The round window in a plasma cleaner's door needs a part that clamps its panes, leaves 60 mm of clear view and gives the hand a grip for pulling the door open with up to 30 N. The door's front face is the datum: it has a pocket 11 mm deep with an M90 x 1.5 thread down to 8.5 mm, and in it lies a stack of panes 80 mm across, quartz, a soft ring and a tinted plastic pane, whose top stands 0.5 mm proud of the face while its foot lies 10.5 mm deep, on a PTFE ring 0.5 mm thick. The clamp must press the quartz down onto this ring, and so squeeze the window's O-ring, 66.3 x 3.53 mm, in its groove in the pocket's floor. Laboratory staff must be able to free the window for cleaning with a pin spanner that has an 8 mm pin, the part stays in room air, and 200 are wanted each year.

Clamp, frame and handle are all round about one axis, so a single turned ring can do all three. It is 6061-T6, turned from a sawn slug and anodised, since hands touch it daily.

A threaded spigot, 10 mm long, surrounds the panes with an 80.5 mm bore. A lip, 5 mm thick at its inner edge, covers their outer 10 mm and leaves the 60 mm view. The lip lies level with the shoulder, so when it presses on the panes the shoulder is still 0.5 mm off the door. If the shoulder landed first, a slightly thin stack would stay loose. About 6.5 mm of thread engages, and the spigot keeps a 3.6 mm wall at its relief.

In front, the opening widens at 45 degrees from 60 to 86 mm, so that people can also look in at an angle. The rim is 127 mm across and 18 mm high, with its outer edge rounded to 3 mm for the fingers. Two 8.2 mm holes for the spanner sit in the side of the rim, 40 degrees apart, and either one takes its pin. They may come to rest anywhere round the door's window, since the panes stop the ring and 0.1 mm more or less in their stack turns it by 24 degrees.

CAD program (CadQuery, mm):

```python
"""Window bezel. Clamps the panes with 12 N m, its thread greased with PFPE, and is the door's grip; its shoulder is z = 0."""

import cadquery as cq

BEZEL_D, BEZEL_H, BEZEL_EDGE, BEZEL_MOUTH, SIGHT = 127, 18, 3, 86, 60
BEZEL_M = 90
BEZEL_SPIGOT = 10
POCKET_H = 11
RELIEF_W = 2.5
RELIEF_H = 1.1
WINDOW_T = 8
WINDOW_SEAT = 80.5
CUSHION_T = 1
WINDOW_BED = (76, 90, 0.5)  # a PTFE ring in the thread's relief keeps the quartz off the metal and stops the squeeze
WINDOW_Z = WINDOW_BED[2] - POCKET_H
UV_FILTER_T = 2  # tinted pane that stops the ultraviolet which quartz lets through
BEZEL_GAP = 0.5  # under its shoulder, for the tolerance of the panes
BEZEL_LIP = WINDOW_Z + WINDOW_T + CUSHION_T + UV_FILTER_T - BEZEL_GAP
SPANNER_HOLE, SPANNER_Z = (8.2, 6), 7.5  # in the side of the rim, for a pin spanner DIN 1810 B
SPANNER_WAYS = (-20, 20)  # degrees from -y, about the ring's axis


sight, mouth, thread, seat = SIGHT / 2, BEZEL_MOUTH / 2, BEZEL_M / 2, WINDOW_SEAT / 2
bezel = (
    cq.Workplane("XZ")
    .polyline([
        (sight, BEZEL_LIP), (seat, BEZEL_LIP), (seat, -BEZEL_SPIGOT),  # seat of the panes
        (thread - RELIEF_H, -BEZEL_SPIGOT), (thread, RELIEF_H - BEZEL_SPIGOT),  # thread
        (thread, -RELIEF_W), (thread - RELIEF_H, -RELIEF_W), (thread - RELIEF_H, 0),  # relief
        (BEZEL_D / 2, 0), (BEZEL_D / 2, BEZEL_H), (mouth, BEZEL_H), (sight, BEZEL_H - mouth + sight),
    ])
    .close()
    .revolve(360, (0, 0, 0), (0, 1, 0))
    .faces(">Z")
    .edges(cq.selectors.RadiusNthSelector(-1))
    .fillet(BEZEL_EDGE)
)

hole_d, hole_depth = SPANNER_HOLE
spanner_hole = (
    cq.Workplane("XZ", origin=(0, -(BEZEL_D / 2 - hole_depth), SPANNER_Z))
    .circle(hole_d / 2)
    .extrude(hole_depth)
)
for turn in SPANNER_WAYS:
    bezel = bezel.cut(spanner_hole.rotate((0, 0, 0), (0, 0, 1), turn))

result = bezel
```
